Inside a drone's tilting camera ball, one frame holds two cameras and joins them to the tilt shafts. The datum is the ball's centre; x points where the cameras look.

- Shafts: flanges bear 16 mm to each side on the tilt axis, each with a pilot of 7.98 mm, 2.5 long, and three M2 screws on an 18 mm circle.
- Cameras: 21 mm square, centred 13 mm above and below the datum, backs at x = -8. Each has two M2 threads, 7.5 mm to either side of its middle.
- Rear shell: ribs touch at x = -12, 22.5 mm above and below, where M2.5 screws enter.
- Shell inside: 33 mm wide; beyond a radius of 29.4 mm one wall comes in to 14.1 mm from the middle.
- An electronics unit is bonded on the back, and its leads go to the cameras.
- 4.5 W must flow to the shell.
- 200 a year.

The frame is both the axle between two shafts and the path for 4.5 W of heat, so it is aluminium, and in one piece. A channel does it: a 4 mm back plate between cameras and ribs, and a 3 mm cheek on each side for the shafts. It is milled from 6061-T6.

Outside it is 32 mm wide, which leaves 0.5 mm to the shell on each side. Inside, 26 mm takes the 21 mm cameras with room for leads. It is 52 mm high and 24 deep. Its corners lie at a radius of 28.6 mm, just inside the 29.4 where the shell's wall thickens.

The 8 mm shaft seats are reamed in line through both cheeks, since any offset would make the ball bind. Three M2 threads surround each. The back plate has four 2.2 mm holes for the cameras' screws, two M2.5 threads where the ribs lie, and an 8 mm hole in the middle for the leads.

The part in CadQuery (millimetres):

```python
"""Camera frame."""

import math
import cadquery as cq

SIDES = (-1, 1)  # right, left
CLEAR = {2: 2.2, 2.5: 2.7, 3: 3.4, 4: 4.5}  # clearance holes
PITCH = {2: 0.4, 2.5: 0.45, 3: 0.5, 4: 0.7}
DRUM_POST_Z = 22.5
EYE_Z = 13
FRAME_HALF, FRAME_CHEEK, FRAME_BACK, FRAME_FRONT, FRAME_PLATE, FRAME_HIGH = 16, 3, -12, 12, 4, 52
CAMERA_SCREW_Y = 7.5
TRUNNION = [(7.98, 2.5), (24, 2), (12, 5.5), (9.97, 8.5), (8, 5)]
TRUNNION_PCD = 18


def ring(pcd, count, start=0):
    """Places on a pitch circle."""
    return [(pcd / 2 * math.cos(a), pcd / 2 * math.sin(a)) for a in (math.radians(start + 360 * k / count) for k in range(count))]


def hole(body, place, points, d, depth):
    """Flat-bottomed holes down from the points of a workplane."""
    return body.copyWorkplane(place).pushPoints(points).hole(d, depth)


def tapped(body, place, points, size, depth):
    """Blind threads down from the points, in core holes that are three pitches deeper."""
    body = hole(body, place, points, size, depth)
    return hole(body, place, points, size - PITCH[size], depth + 3 * PITCH[size])


TRUNNION_SCREWS = ring(TRUNNION_PCD, 3)
CAMERA_SCREWS = [(b * CAMERA_SCREW_Y, a * EYE_Z) for a in SIDES for b in SIDES]


def cheek(side, at=0):
    """A workplane on the tilt axis: z points out of that side of the ball, x points up."""
    return cq.Workplane(cq.Plane(origin=(0, side * at, 0), xDir=(0, 0, 1), normal=(0, side, 0)))


frame = (
    cq.Workplane("XY", origin=(FRAME_BACK, 0, 0))
    .box(FRAME_FRONT - FRAME_BACK, 2 * FRAME_HALF, FRAME_HIGH, centered=(False, True, True))
    .cut(
        cq.Workplane("XY", origin=(FRAME_BACK + FRAME_PLATE, 0, 0))
        .box(FRAME_HIGH, 2 * (FRAME_HALF - FRAME_CHEEK), FRAME_HIGH, centered=(False, True, True))
    )
)
for side in SIDES:
    place = cheek(side, FRAME_HALF)
    frame = hole(frame, place, [(0, 0)], round(TRUNNION[0][0]), FRAME_CHEEK)
    frame = tapped(frame, place, TRUNNION_SCREWS, 2, FRAME_CHEEK + 1)

plate = cq.Workplane("YZ", origin=(FRAME_BACK + FRAME_PLATE, 0, 0))
frame = hole(frame, plate, [(0, 0)], 8, FRAME_PLATE)
frame = hole(frame, plate, CAMERA_SCREWS, CLEAR[2], FRAME_PLATE)
frame = hole(frame, plate, [(0, -DRUM_POST_Z), (0, DRUM_POST_Z)], 2.5, FRAME_PLATE)

result = frame
```
